The far end of a tilting cradle hangs from a bearing journal, and this part connects the two. With the tilt axis as datum, the cradle offers a flat pad 36 mm wide, from 40 to 150 mm below the axis, with M10 threads at 55, 95 and 135 mm; the journal has a 36 mm spigot, a 54 mm flange and four M6 threads on a 22 mm circle. The bearing's centre is 79 mm outside the pad's face and carries about 4.2 kN downwards when the machine drills. A fixed post stands 38 mm from the pad's face, with the journal's 9 mm flange and a seal in between, and work turns 12 mm inside that face. The journal must be brought true to the axis at assembly, in coolant; 150 a year.

The load acts outside the arm, so the arm bends rather than just hangs. In a plate 22 mm thick, the bearing is 68 mm from its middle: 4.2 x 68 = 286 N m. Below the journal's flange, a width of 54 mm gives 286,000 / (54 x 22² / 6) = 66 MPa, low for C45. The top screw hole would see about 93 if it took the whole moment.

Flat bar, milled, makes this shape with little waste. The top is rounded to the journal flange's radius, and an 8 mm deep recess takes the spigot.

All heads are sunk: the M10 from outside, where the post is near, and the M6 from inside, where work turns. The M10 holes have 0.5 mm of float all round, so that the arm can be tapped over until the journal runs true. Only then are two 8 mm dowel holes reamed on into the cradle, between the screws.

CAD program (CadQuery, mm):

```python
"""Tail arm, where it sits in the product: the tilt axis runs along x at z = 260, the cradle pad's face is at x = -132, and -x is outside."""

import cadquery as cq

CLEARANCE = {3: 3.4, 4: 4.5, 5: 5.5, 6: 6.6, 8: 9, 10: 11, 12: 13.5, 16: 17.5}
COUNTERBORE = {3: 6.5, 5: 9.5, 6: 11, 8: 14.5, 10: 17.5, 12: 20}
LEAD = 0.5  # lead-in chamfer

AXIS_Z = 260  # tilt axis above the mounting face
ARM_X0, ARM_X1, ARM_HALF, ARM_LOW = -154, -132, 27, 110
JOURNAL_SPIGOT, JOURNAL_SPIGOT_L = 18, 8
ARM_BOLT_Z, ARM_DOWEL_Z = (125, 165, 205), (145, 185)
ARM_DOWEL = 8

# A round crown on upright sides, across y and z
arm = (
    cq.Workplane("YZ", origin=(ARM_X0, 0, 0))
    .moveTo(-ARM_HALF, AXIS_Z)
    .lineTo(-ARM_HALF, ARM_LOW)
    .lineTo(ARM_HALF, ARM_LOW)
    .lineTo(ARM_HALF, AXIS_Z)
    .threePointArc((0, AXIS_Z + ARM_HALF), (-ARM_HALF, AXIS_Z))
    .close()
    .extrude(ARM_X1 - ARM_X0)
)

# Journal spigot's seat
arm = (
    arm.faces("<X")
    .workplane(origin=(0, 0, AXIS_Z))
    .circle(JOURNAL_SPIGOT)
    .cutBlind(-JOURNAL_SPIGOT_L)
)
arm = arm.faces("<X or >X").edges().chamfer(LEAD)

# Arm bolts
arm = (
    arm.faces("<X")
    .workplane(origin=(0, 0, 0))
    .pushPoints([(0, z) for z in ARM_BOLT_Z])
    .cboreHole(CLEARANCE[10], COUNTERBORE[10], 10.5)
)

# Reamed dowel holes
arm = (
    arm.faces("<X")
    .workplane(origin=(0, 0, 0))
    .pushPoints([(0, z) for z in ARM_DOWEL_Z])
    .cskHole(ARM_DOWEL, ARM_DOWEL + 2 * 0.3, 90)
)

# Journal bolts
arm = (
    arm.faces(">X")
    .workplane(origin=(0, 0, AXIS_Z))
    .polarArray(11, 45, 360, 4)
    .cboreHole(CLEARANCE[6], COUNTERBORE[6], 6.5)
)

result = arm
```
